This panel closes the foot end of a child's doll bed, ties two posts together and holds one end of the bed's base; 10,000 are needed a year, for heated rooms in which the air turns dry in winter. Taking the mortises' centre as the height datum and the posts' centre plane as the other, the posts' faces are 251 mm apart, with round-ended mortises 6.2 mm wide, 110.2 mm high and 12.5 mm deep whose centres lie 1.5 mm outward, and the 3 mm thick base has its underside 81.5 mm below the datum and its edge 0.5 mm inward of the centre plane, with 0.5 mm of play either way. A soft flower about 125 mm across is glued to the outer face, centred 65.5 mm up, and a child may push the bed by the panel's top edge or lean on it with 133.5 N.

Plywood suits a wide panel held in tight mortises, because it hardly moves with the seasons. A 9 mm sheet takes a groove 3.5 mm wide and 4.5 mm deep for the base and keeps 4.5 mm behind it. The panel runs on 24 mm below the groove, which supports the base's edge.

The tenons are 6 × 110 mm and 12 mm long, flush with the outer face. Cut to size from that face, they fit whatever the sheet's true thickness. Small reliefs at their roots let the cutter run out and leave 98 mm of height there. If one tenon took the whole 133.5 N straight down, it would see 133.5 / (98 × 6) = 0.23 MPa. A level push at the top of the arch is harder on them: it acts 112.5 mm above their centre and twists them with 133.5 × 112.5 = 15,000 N·mm. Each takes half, and at its upper end sees 66.75 / (98 × 6) + 6 × 7,500 / (6 × 98²) = 0.11 + 0.78 = 0.89 MPa across the plies. Birch plywood bears about 2 MPa in that direction, so in birch the tenons hold.

The panel is 193 mm high at the posts and arches up by 25 mm, which backs the flower except for its top 16 mm. The arch, where children grip it, and the lower edge are rounded to 3 mm from both faces.

The model, in FreeCAD:

```python
"""Foot panel. y points up from the lower edge, 105.5 mm below the mortises' centre, and z outward from the posts' centre plane."""

import FreeCAD as App
import Part
from FreeCAD import Vector

POST = 19
POST_X = 135
LOW_Z, TOP_Z = 189, 336
PANEL_W, PANEL_T, PANEL_H, PANEL_RISE, PANEL_R, PANEL_Z = 2 * POST_X - POST, 9, 193, 25, 3, 157
TENON_L, TENON_H, TENON_T, TENON_Z, RELIEF_D = 12, 110, 2 * PANEL_R, (LOW_Z + TOP_Z) / 2, 6  # round-edged, midway between the screws that hold the side rails to the posts
TENON_OUT = (PANEL_T - TENON_T) / 2  # flush with the outer face and cut to size from it, whatever the sheet's thickness
BASE_Z = LOW_Z - 8
GROOVE_W = 3.5
PANEL_GROOVE = 4.5


def slot(centre, along, length, width, extrusion):
    """Round-ended bar. along is a unit vector, length is measured over the ends."""
    across = extrusion.cross(along).normalize() * (width / 2)
    tip = along * (length / 2)
    end = along * ((length - width) / 2)
    a, b = centre + end - across, centre + end + across
    c, d = centre - end + across, centre - end - across
    wire = Part.Wire([
        Part.Arc(a, centre + tip, b).toShape(),
        Part.LineSegment(b, c).toShape(),
        Part.Arc(c, centre - tip, d).toShape(),
        Part.LineSegment(d, a).toShape(),
    ])
    return Part.Face(wire).extrude(extrusion)


def panel_outline():
    """The lower edge lies on the x axis. The cutters run out in the reliefs at the tenons' roots."""
    side = PANEL_W / 2
    tenon_y = TENON_Z - PANEL_Z
    reliefs = [
        slot(Vector(x, y, -PANEL_T), Vector(0, 1, 0), TENON_T + RELIEF_D, TENON_T, Vector(0, 0, 2 * PANEL_T))
        for x in (-(PANEL_W + RELIEF_D) / 2, (PANEL_W + RELIEF_D) / 2)
        for y in (tenon_y - TENON_H / 2, tenon_y + TENON_H / 2)
    ]
    z = -PANEL_T / 2
    left, right = Vector(-side, PANEL_H, z), Vector(side, PANEL_H, z)
    lines = Part.makePolygon([left, Vector(-side, 0, z), Vector(side, 0, z), right])
    arc = Part.Arc(right, Vector(0, PANEL_H + PANEL_RISE, z), left).toShape()
    board = Part.Face(Part.Wire(lines.Edges + [arc])).extrude(Vector(0, 0, PANEL_T))
    tenons = Part.makeBox(
        PANEL_W + 2 * TENON_L, TENON_H, PANEL_T,
        Vector(-side - TENON_L, tenon_y - TENON_H / 2, z),
    )
    return board.fuse(tenons).cut(reliefs).removeSplitter()


panel = panel_outline()
# only the long edges at the top and bottom are centred on x = 0
panel = panel.makeFillet(PANEL_R, [e for e in panel.Edges if abs(e.CenterOfMass.x) < 0.01])

for x in (PANEL_W / 2, -PANEL_W / 2 - TENON_L):
    centre = Vector(x, TENON_Z - PANEL_Z, TENON_OUT)
    waste = Part.makeBox(TENON_L, PANEL_H, 2 * PANEL_T, centre - Vector(0, PANEL_H / 2, PANEL_T))
    tenon = slot(centre, Vector(0, 1, 0), TENON_H, TENON_T, Vector(TENON_L, 0, 0))
    panel = panel.cut(waste.cut(tenon))

groove = Part.makeBox(
    PANEL_W, GROOVE_W, 2 * PANEL_GROOVE,
    Vector(-PANEL_W / 2, BASE_Z - PANEL_Z, -PANEL_T / 2 - PANEL_GROOVE),
)
panel = panel.cut(groove)

result = panel.removeSplitter()
Part.show(result)
```
